Hold a drone's fuel pump upright on the aluminium firewall behind the fuselage, beside the engine.

Datum: the pump's axis, heights from its base.
- Pump: 36 mm in diameter, 84 high, 170 g. An inlet barb, 4 mm thick, points aft at height 6. It takes a fuel hose 6 mm thick, held by an ear clamp.
- The firewall's face is 24 mm ahead of the axis. It has M3 threads at heights 42 and 74, in line with the axis.
- Screw heads are 1.7 mm high.
- The pump must come out without removing the holder. The cowl lies below it and is taken off first.
- The catapult launch presses the pump aft with 8 g, 13.3 N. The engine shakes everything.
- Petrol vapour and warm air.
- 40 a year.

Ring, arm and back plate print as one PA12 piece, which stands petrol and needs no tool at 40 a year.

The ring grips the pump between heights 12 and 25, just above the inlet barb. It is 3 mm thick and slit at the rear. An M3 screw across two ears closes it, so the pump slides out downward when the cowl is off and that screw is loosened.

The inlet hose alone reaches height 9. A ring and ears that began there would touch it and leave no room for its clamp, so ring, arm and ears begin 3 mm higher. The clamp's ear is turned down, where pliers reach it with the cowl off.

The back plate is 20 mm wide and 4 mm thick, and rises to height 82 to reach both threads. It leaves 2 mm to the pump, just enough for the screw heads; they can only be reached with the pump out. At launch, 13.3 N acts 17 mm above the ring's upper edge. That bends the plate with 0.23 N·m, or 4.2 MPa, against about 45 MPa for PA12.

CAD program (build123d, mm):

```python
"""Pump clip. A slit ring on a back plate; the origin lies on the pump's axis."""

from build123d import *

CLEAR = {2: 2.2, 2.5: 2.9, 3: 3.4, 4: 4.5, 5: 5.5, 6: 6.6, 8: 8.2}  # clearance holes
POD_END = -908
PUMP_X = -932
PUMP_Z = 70
PUMP_D = 36
PUMP_RING = (82, 95)  # begins 3 above the inlet hose, which leaves room for its clamp
PUMP_SCREW_Z = (112, 144)
CLIP_T = 4


def block(x0, x1, y0, y1, z0, z1, mode=Mode.ADD):
    """A box between these faces, in the part being built."""
    with Locations(((x0 + x1) / 2, (y0 + y1) / 2, (z0 + z1) / 2)):
        Box(abs(x1 - x0), abs(y1 - y0), abs(z1 - z0), mode=mode)


def boss(d, start, end, mode=Mode.ADD):
    """A cylinder from point to point, in the part being built."""
    way = Vector(end) - Vector(start)
    add(Solid.make_cylinder(d / 2, way.length, Plane(Vector(start), z_dir=way)), mode=mode)


def bore(d, start, end):
    boss(d, start, end, Mode.SUBTRACT)


back, (low, high) = POD_END - PUMP_X, (z - PUMP_Z for z in PUMP_RING)
with BuildPart() as part:
    block(back - CLIP_T, back, -10, 10, low, PUMP_SCREW_Z[1] - PUMP_Z + 8)
    block(0, back, -10, 10, low, high)
    boss(PUMP_D + 6, (0, 0, low), (0, 0, high))
    block(-PUMP_D / 2 - 12, 0, -4.5, 4.5, low, high)
    bore(PUMP_D, (0, 0, low), (0, 0, high))
    block(-PUMP_D, 0, -1, 1, low, high, Mode.SUBTRACT)
    bore(CLEAR[3], (-PUMP_D / 2 - 7.5, -5, (low + high) / 2), (-PUMP_D / 2 - 7.5, 5, (low + high) / 2))
    for z in PUMP_SCREW_Z:
        bore(CLEAR[3], (back - CLIP_T, 0, z - PUMP_Z), (back, 0, z - PUMP_Z))

result = part.part
```
